Design the piece that joins deck, end panel and side wall in each upper corner of a small robot's sheet-metal hull, four to a robot and 800 a year. From the inner edge where deck and panel meet, an M4 × 10 screw comes down through the 2 mm deck 11 mm behind the panel, another comes through the 2 mm panel 11.5 mm below the deck, both on 0.8 mm washers and 6 mm in from the wall, and a countersunk M3 × 8 comes through the 2.5 mm wall 12 mm behind the panel and 15 mm below the deck. The deck carries 40 kg on eight such points, about 50 N each if evenly spread, and the covers come off for service.

Three sheets meet at right angles and two of them must come off again, so the corner needs real threads in three directions. A block of 16 × 12 × 19 mm gives them. It is sawn from 6061 flat bar, then drilled and tapped in a jig; a bent bracket would need a nut at each hole.

- The 12 mm width puts both M4 threads in the middle, 6 mm from the wall.
- Each M4 screw enters 10 - 2 - 0.8 = 7.2 mm, and the thread is 8.4 mm deep. The two drill points just meet beyond the threads, which does no harm.
- The M3 thread runs right through the width. The block is therefore the same from either side and fits all four corners.
- It stands below and behind the M4 holes, clear of both.

CAD program (CadQuery, mm):

```python
"""Corner block. The edge between the faces for deck and panel runs along y through the origin."""

import cadquery as cq

COVER = 2  # thickness of deck and end panels
PITCH = {2.5: 0.45, 3: 0.5, 4: 0.7, 5: 0.8, 6: 1}  # ISO 261, coarse
HULL_END = 150  # half the length
HULL_TOP = 116
PANEL_IN = HULL_END - COVER
DECK_UNDER = HULL_TOP - COVER
BLOCK_W = 12
DECK_CORNER_X = 137
PANEL_TOP_Z = 102.5
CORNER_L, CORNER_H, CORNER_HOLE, CORNER_TAP = 16, 19, (12, 15), 8.4  # corner block


def turned(profile):
    """A solid of revolution about z through (radius, z) corners."""
    return cq.Workplane("XZ").polyline(profile).close().revolve(360, (0, 0, 0), (0, 1, 0))


drilled = CORNER_TAP + 2 * PITCH[4]
tapped = turned([(0, 0), (2, 0), (2, -CORNER_TAP), (2 - PITCH[4] / 2, -CORNER_TAP), (2 - PITCH[4] / 2, -drilled), (0, -drilled - 1)])  # M4
block = (
    cq.Workplane("XY", origin=(0, 0, -CORNER_H))
    .box(CORNER_L, BLOCK_W, CORNER_H, centered=(False, True, False))
    .cut(tapped.translate((PANEL_IN - DECK_CORNER_X, 0, 0)))
    .cut(tapped.rotate((0, 0, 0), (0, 1, 0), -90).translate((0, 0, PANEL_TOP_Z - DECK_UNDER)))
    .copyWorkplane(cq.Workplane("XZ", origin=(0, -BLOCK_W / 2, 0)))
    .pushPoints([(CORNER_HOLE[0], -CORNER_HOLE[1])])
    .hole(3)  # M3
)

result = block
```
